Purpose: to hold the servo that tilts a drone's camera, inside one leg of the mount's yoke. The servo must be replaceable without taking the yoke apart.

Heights are from the tilt axis, which is also the servo's output axis.
- Standard servo: case 40.4 x 20 mm with 1 mm corner radii, upright, from 10.1 mm below the axis to 30.3 mm above. It goes in from outboard, with its output facing inboard.
- The servo's ears rest on the outboard face. Their holes are 14.65 mm below and 34.85 mm above, 5 mm to either side, for M3 x 8 screws through 2.5 mm ears.
- Two yoke plates, inner faces 25 mm apart, are fixed with M3 x 8 screws through 2 mm of plate, 26 mm below and 57 mm above.
- Stall torque 1.76 N m about the axis.
- Low mass; 500 pieces a year.

The servo has to pass through the bar and the yoke plates close on its edges, so the bar becomes a frame. I mill it from 6061, 25 mm wide, 6 mm thick and 91 mm long.

The window is 41 x 20.6 mm, 0.3 mm clear of the case on every side, with 1.6 mm corner radii for the cutter, which clear the case's rounded corners by 0.18 mm. Only 2.2 mm of width is left on each side. At stall the yoke screws, 83 mm apart, react 1.76 / 0.083 = 21 N, so each strip takes about 10.6 N. Over half the window's length that is 217 N mm on 4.8 mm³, or 45 MPa, which 6061-T6 carries easily.

The four ear holes are tapped M3 through the full thickness, so the servo comes off from outside with no nuts to hold. The screws engage 5.5 mm.

The edges are tapped 7 mm deep for the yoke screws, beyond the ends of the window where the metal is solid.

The part in FreeCAD (millimetres):

```python
"""Servo bar."""

import FreeCAD as App
import Part
from FreeCAD import Vector

M3 = 3
YOKE_Y = 12.5  # inner face of each yoke plate
BAR_T = 6
BAR_SCREWS = (48, 131)
BAR_END = 4
BAR_THREAD = 7
SERVO_L = 40.4
SERVO_W = 20
SERVO_AXIS = 10.1
EAR_PITCH = (49.5, 10)
SERVO_MID = SERVO_AXIS - SERVO_L / 2
EAR_HOLES = [(SERVO_MID + i * EAR_PITCH[0] / 2, j * EAR_PITCH[1] / 2) for i in (-1, 1) for j in (-1, 1)]
SERVO_WINDOW = (SERVO_L + 0.6, SERVO_W + 0.6)
TILT_Z = 74
SIDES = (-1, 1)


def yoke_bar():
    """Stands between the yoke plates; its origin is on the tilt axis, x points down and z outward."""
    length = BAR_SCREWS[1] - BAR_SCREWS[0] + 2 * BAR_END
    bar = Part.makeBox(length, 2 * YOKE_Y, BAR_T, Vector(TILT_Z - BAR_SCREWS[1] - BAR_END, -YOKE_Y, 0))
    holes = [
        Part.makeCylinder(M3 / 2, BAR_THREAD, Vector(TILT_Z - z, s * YOKE_Y, BAR_T / 2), Vector(0, -s, 0))
        for z in BAR_SCREWS
        for s in SIDES
    ]
    return bar.cut(holes)


window = Part.makeBox(*SERVO_WINDOW, BAR_T, Vector(SERVO_MID - SERVO_WINDOW[0] / 2, -SERVO_WINDOW[1] / 2, 0))
corners = [e for e in window.Edges if e.BoundBox.ZLength > BAR_T / 2]
window = window.makeFillet(1.6, corners)
ear_holes = [Part.makeCylinder(M3 / 2, BAR_T, Vector(x, y, 0)) for x, y in EAR_HOLES]

result = yoke_bar().cut([window] + ear_holes)
Part.show(result)
```
